On each side of a 300 kg floor carrier, a beam joins a driven wheel to a swivel caster and rocks 3° each way on a cross shaft. Level position; y rearward from the wheel's axle, z up from the floor, mm.

- Hub tube, 38 diameter, passes through at y −235, z 84.
- Axle block: front face at y −35, z 73.8 to 110. Wheel load up to 700 N, motor reaction 40 N m.
- Caster pad: meets the outer face at z 85 to 93, y −345 to −263. Up to 1,200 N, on a swivel axis 42 outboard of that face; the caster's wheel trails 24 to any side.
- Coil spring, 28 inside, 525 N: axis y −128, on a washer of 25 bore whose underside is at z 108. A buffer inside it, face at z 164, must stop the wheel's rise at 3°.
- Room: 16 wide between post and wheel; above z 53; below z 115 ahead of y −190.
- 600 a year.

All the interfaces lie in one upright plane, so the arm is a single profile, laser-cut from 12 mm S355 for welding. Twelve leaves 2 mm to the post and 2 to the wheel.

The bar is 34.2 deep, from z 73.8 to 108. Bending is worst where the bar meets the swell round the hub: 700 N × 199 mm − 525 N × 71 mm + 40 N m = 142 N m, over 2,339 mm³, gives 61 N/mm². With its wheel swung outward, the caster twists the front end with up to 1,200 N × 72 mm = 86 N m, or 66 N/mm² of shear. Both are low for S355.

Round the hub the profile swells to R27, which leaves 7.8 of steel about the 38.4 hole and 4 above the floor plate. R20 fillets blend it into the bar.

A tongue rises from the top edge into the spring. At its root, 21 × 12, the diagonal is 24.2, so it centres the 25 mm washer. Its tip, at z 158.2, rises 5.8 in 3° of travel and meets the buffer there, so the stop needs no extra piece.

The part in CadQuery (millimetres):

```python
"""Rocker arm. Drawn as it stands: x along the robot, y up."""

import math
import cadquery as cq

BASE_Z, PLATE = 47, 6
FLOOR_Z = BASE_Z + PLATE
CASTER_Y = 304
PAD_END = 41
PIVOT_Y, PIVOT_Z, ROCK = -235, 84, 3
HUB_D = 38
HUB_GAP = 0.4
BUMP_D, BUMP_H, BUMP_R = 20, 8, 1  # one buffer lies under the axle, and one hangs in the spring
ARM_T = 12
ARM_BOSS_R = 27
ARM_TOP = 108
ARM_TIP = 100
ARM_Z = round(FLOOR_Z + BUMP_H + (BUMP_D / 2 - BUMP_R - PIVOT_Y) * math.tan(math.radians(ROCK)), 1)
SPRING_Y = -128
SPRING_L = 60
SEAT_T = 4
SPRING_Z = ARM_TOP + SEAT_T
SPRING_TOP = SPRING_Z + SPRING_L
TONGUE_ROOT, TONGUE_TIP, TONGUE_R = 21, 16, 2  # the arm's tongue stands in the spring
CARRIER_L = 70


def sin(a):
    return math.sin(math.radians(a))


def cos(a):
    return math.cos(math.radians(a))


TONGUE_TOP = round(PIVOT_Z + (SPRING_TOP - BUMP_H - PIVOT_Z - (SPRING_Y + TONGUE_TIP / 2 - TONGUE_R - PIVOT_Y) * sin(ROCK)) / cos(ROCK), 1)  # it meets the upper buffer

tip, root = -CASTER_Y - PAD_END, -CARRIER_L / 2

boss = cq.Workplane("XY", origin=(PIVOT_Y, PIVOT_Z, 0)).circle(ARM_BOSS_R).extrude(ARM_T)
bore = cq.Workplane("XY", origin=(PIVOT_Y, PIVOT_Z, 0)).circle((HUB_D + HUB_GAP) / 2).extrude(ARM_T)

tongue = (
    cq.Workplane("XY", origin=(SPRING_Y, 0, 0))
    .polyline([
        (TONGUE_ROOT / 2, ARM_TOP),
        (TONGUE_TIP / 2, TONGUE_TOP),
        (-TONGUE_TIP / 2, TONGUE_TOP),
        (-TONGUE_ROOT / 2, ARM_TOP),
    ])
    .close()
    .extrude(ARM_T)
    .edges("|Z and >Y")
    .fillet(TONGUE_R)
)

arm = (
    cq.Workplane("XY")
    .polyline([
        (root, ARM_Z),
        (root, ARM_TOP),
        (PIVOT_Y - 2 * ARM_BOSS_R, ARM_TOP),
        (tip, ARM_TIP),
        (tip, ARM_Z),
    ])
    .close()
    .extrude(ARM_T)
    .edges("|Z and <X")
    .fillet(4)
    .union(boss)
    .edges("|Z")
    .filter(lambda e: abs(e.Center().x - PIVOT_Y) < ARM_BOSS_R)
    .fillet(20)
    .union(tongue)
    .cut(bore)
)

result = arm
```
